We need a support for the upper edge of a mobile robot's side cover, one on each side, 400 a year. Measure from the robot's centreline, the floor and the wheel axle.

The frame's side web has its outer face 275 mm from the centreline and its top edge 200 mm up. The cover's inner face is at 368.5 mm. One M4 screw comes through the cover from outside, 230 mm up and 108 mm ahead of the axle, and nobody can reach behind it with a spanner.

Just below, a bearing flange on the web reaches up to 162 mm. On the left side a 12 mm cable runs lengthwise above the support, with its lower edge 180 mm up and its middle 298 mm out. Nearer the web, 280 mm out, a 5 mm cable runs above the support with its lower edge 178.5 mm up, and a 3 mm one below it with its upper edge 168.5 mm up. Expect someone to lean on the cover with 100 N, pushing inward at the screw. Dry indoor use.

The support has to leave the web between 168.5 and 178.5 mm up, then climb to a screw at 230 mm. That makes an L: a level leg from 174 to 178 mm, which passes 2 mm under the 12 mm cable and 0.5 mm under the 5 mm one, and an upright outside them. The 5 mm cable can sag onto the leg, so the strip's edges must be deburred.

One strip of S235, 20 x 4 mm, laser-cut and folded once, does this without a joint. The level leg is welded to the web's face. The 100 N push acts 54 mm above the leg's middle, so the fold sees 5.4 Nm. With a section modulus of 53 mm³ that is about 100 MPa, under half the yield strength.

The upright has a 6 mm hole for an M4 blind rivet nut, since there is no access from behind. Its face stands 1 mm short of the cover, which is the thickness of the nut's head, so the cover seats on the nut. The strip runs 10 mm past the hole's centre to give the nut an edge.

The part in OpenSCAD (millimetres):

```openscad
// Cover stay. X points outward from the web, Y up and Z lengthwise.
// The origin is the hole's centre on the upright's outer face: 367.5 from the centreline, 230 above the floor and 108 ahead of the axle.

$fn = 96;

HALF_W = 370;
SKIN = 1.5;
STAY_T = 4;
STAY_W = 20;
STAY_DROP = 56;
STAY_TOP = 10;
WEB_T = 10;
RIM_GAP = 1;
RIVET_HOLE = 6;
WEB_Y = 265;
WEB_OUT = WEB_Y + WEB_T;

reach = HALF_W - SKIN - RIM_GAP - WEB_OUT;
eps = 0.01;

// Points on an arc about a centre, from one angle to another.
function arc(centre, r, from, to, steps = $fn / 4) =
    [for (i = [0 : steps])
        let (a = from + (to - from) * i / steps)
        centre + r * [cos(a), sin(a)]];

// The section of the folded strip: both faces bend about the same centre.
module band(t) {
    bend = [-2 * t, 2 * t - STAY_DROP];
    polygon(concat(
        [[-reach, -STAY_DROP]],
        arc(bend, 2 * t, -90, 0),
        [[0, STAY_TOP], [-t, STAY_TOP]],
        arc(bend, t, 0, -90),
        [[-reach, t - STAY_DROP]]
    ));
}

// A hole along X that reaches so far to each side of the origin.
module bore(d, depth) {
    rotate([0, 90, 0])
        cylinder(d = d, h = 2 * depth, center = true);
}

difference() {
    linear_extrude(height = STAY_W, center = true)
        band(STAY_T);
    bore(RIVET_HOLE, STAY_T + eps);
}
```
